Please design the cover for the lower corners of an indoor robot. One design should fit all four; at 60 robots that is 240 a year. Datum: the point where the two outer faces would meet, x and y along them, heights from the floor.

- It stands on a 10 mm steel plate, top at 115, edge 14 behind the faces, its corner cut off from (90, 14) to (14, 90). M5 screws come up through the plate at (135, 22) and (22, 135) and reach 6 mm above it.
- Below sits a light strip, top at 64, flush with the faces, its corner clipped by 33.
- Two corners hold a laser scanner, 100 in diameter, centred at (67, 67); its beam starts at 166. These two also get a 22 mm stop button in the clipped face at height 112, with a 28 mm nut behind.
- The other two are closed by a 3 mm lid, glued in flush.
- Skirts beside it are cut to its edge; their screw heads start 161 from the datum.

Expect knocks from bins and feet.

One cover for four corners makes 240 a year, enough for a mould, so it is ABS with a 3.5 mm wall. The hole for the stop button is drilled afterwards in the two that need it.

The cover runs from 64.5 mm, half a millimetre over the light strip, to 158 mm, clear of the beam. Its faces lean by 1° to leave the tool, and by more above 128 mm.

Two cups stand on the steel plate at the screws. Each has a 9 mm floor with a 6 mm hole for a heat-set M5 insert, and two splayed ribs tie it to the wall. The ribs are at most 2.5 mm thick, thinner than the wall, to limit sink marks. Low down, each face reaches 94 mm from the datum; above the plate it widens to 153 mm, because the cups at 135 mm need a wall in front of them.

Two lips, 2.5 mm thick, carry the lid. They end 15 mm behind the face, 2 mm short of the scanner.

The model, in CadQuery:

```python
"""Lower corner."""

import math
import cadquery as cq

SIDES = (-1, 1)
CLIP, CLIP_R = 33, 8  # the clipped corners and their blend
PROUD = 5
SEAM = 0.5
WALL = 3.5
DRAFT = 1  # the moulded corners' upright faces lean by this
SLOPE = math.tan(math.radians(DRAFT))
LIGHT_Z = 49
LIGHT_H = 15
TAPER_Z = 128
LOWER_TOP = 158
SKIRT_TOP = 163
LID_T = 3
TAPER_CLIP = 4
LOWER_Z = LIGHT_Z + LIGHT_H + SEAM
LID_Z = LOWER_TOP - LID_T
NARROW, WIDE, TIP, WING_R = 94, 154, 150, 8  # a corner's reach along each face
LOWER_EDGE = [(NARROW, 0), (NARROW, LOWER_Z), (NARROW + 0.6, 98), (WIDE, 119), (TIP, LOWER_TOP - 2), (TIP, SKIRT_TOP + 5)]
LOWER_OUTSIDE = [(0, LOWER_Z), (SLOPE * (TAPER_Z - LOWER_Z), TAPER_Z), (PROUD, LOWER_TOP, TAPER_CLIP)]
LOWER_INSIDE = [(depth + WALL, z) for depth, z in LOWER_OUTSIDE[:2]] + [(PROUD + WALL, LID_Z, TAPER_CLIP)]
LIP_FROM, LIP_DEPTH, LIP_T = 50, 15, 2.5  # two lips in a lower corner carry its lid
CUP, CUP_D, CUP_BORE, CUP_FLOOR, RIB_T, RIB_SPREAD = (135, 22), 13, 8, 9, 2.5, 11  # a lower corner stands on two cups with inserts
INSERT_HOLE = 6
CUPS = [CUP, CUP[::-1]]
BRIDGE_Z = 105
BRIDGE_T = 10
BRIDGE_TOP = BRIDGE_Z + BRIDGE_T


def outline(points, z=0):
    """A closed outline; a third number on a point rounds that corner."""
    flat = [p[:2] for p in points]
    sketch = cq.Sketch().polygon(flat + flat[:1])
    for x, y, radius in (p for p in points if len(p) == 3):
        corner = cq.selectors.NearestToPointSelector((x, y, 0))
        sketch = sketch.reset().vertices(corner).fillet(radius)
    return sketch.reset().moved(cq.Location(cq.Vector(0, 0, z)))


def block(x0, x1, y0, y1, z0, z1):
    return cq.Workplane().box(x1 - x0, y1 - y0, z1 - z0, centered=False).translate((x0, y0, z0))


def corner_plan(depth, z, extra_clip=0):
    """A corner's plan, depth behind its outer faces."""
    clip, far = CLIP + extra_clip - depth * (2 - math.sqrt(2)), WIDE + 30
    radius = max(CLIP_R - depth, 2)
    return outline([(depth + clip, depth, radius), (far, depth), (far, far), (depth, far), (depth, depth + clip, radius)], z)


def wing(edge, plane):
    """A corner seen square to one face."""
    points = [(s, z, WING_R) if s == WIDE else (s, z) for s, z in edge]
    shape = outline([(-30, edge[0][1]), *points, (-30, edge[-1][1])])
    return cq.Workplane(plane).placeSketch(shape).extrude(2 * WIDE, both=True)


def corner_loft(plans):
    return cq.Workplane().placeSketch(*[corner_plan(*plan) for plan in plans]).loft(ruled=True)


def corner_shell(outside, inside, edge):
    """The wall between two lofts, trimmed on both faces to the shaped edge."""
    return (
        corner_loft(outside)
        .intersect(wing(edge, "XZ"))
        .intersect(wing(edge, "YZ"))
        .cut(corner_loft(inside))
    )


def cup_ribs():
    """Two splayed ribs tie a cup to the wall that runs along x."""
    s, depth = CUP
    ribs = []
    for side in SIDES:
        sections = []
        for z, root, half in ((BRIDGE_TOP + 5, WALL, RIB_T / 2 - 0.4), (LID_Z, PROUD + 2, RIB_T / 2)):
            foot = s + side * RIB_SPREAD * (depth - root) / (depth - WALL)
            sections.append(outline([(foot - half, root), (foot + half, root), (s + half, depth), (s - half, depth)], z))
        ribs.append(cq.Workplane().placeSketch(*sections).loft())
    return ribs[0].union(ribs[1])


def cup_cones(d, z, height):
    """A drafted cone on each cup's centre, d across at its foot."""
    cone = cq.Solid.makeCone(d / 2, d / 2 + SLOPE * height, height)
    return cq.Workplane(obj=cq.Compound.makeCompound([cone.translate(cq.Vector(x, y, z)) for x, y in CUPS]))


def make_lower_corner():
    """One moulding serves all four lower corners."""
    height = LID_Z - BRIDGE_TOP
    seat = cq.Workplane().placeSketch(corner_plan(*LOWER_INSIDE[-1])).extrude(LID_T)  # seat of the lid
    ribs = cup_ribs()
    inserts = cq.Workplane(origin=(0, 0, BRIDGE_TOP)).pushPoints(CUPS).circle(INSERT_HOLE / 2).extrude(CUP_FLOOR)
    return (
        corner_shell(LOWER_OUTSIDE, LOWER_INSIDE, LOWER_EDGE)
        .cut(seat)
        .union(ribs)
        .union(ribs.mirror((1, -1, 0)))
        .union(block(LIP_FROM, NARROW, PROUD + 2, LIP_DEPTH, LID_Z - LIP_T, LID_Z))
        .union(block(PROUD + 2, LIP_DEPTH, LIP_FROM, NARROW, LID_Z - LIP_T, LID_Z))
        .union(cup_cones(CUP_D, BRIDGE_TOP, height))
        .cut(cup_cones(CUP_BORE, BRIDGE_TOP + CUP_FLOOR, height))
        .cut(inserts)
    )


result = make_lower_corner()
```
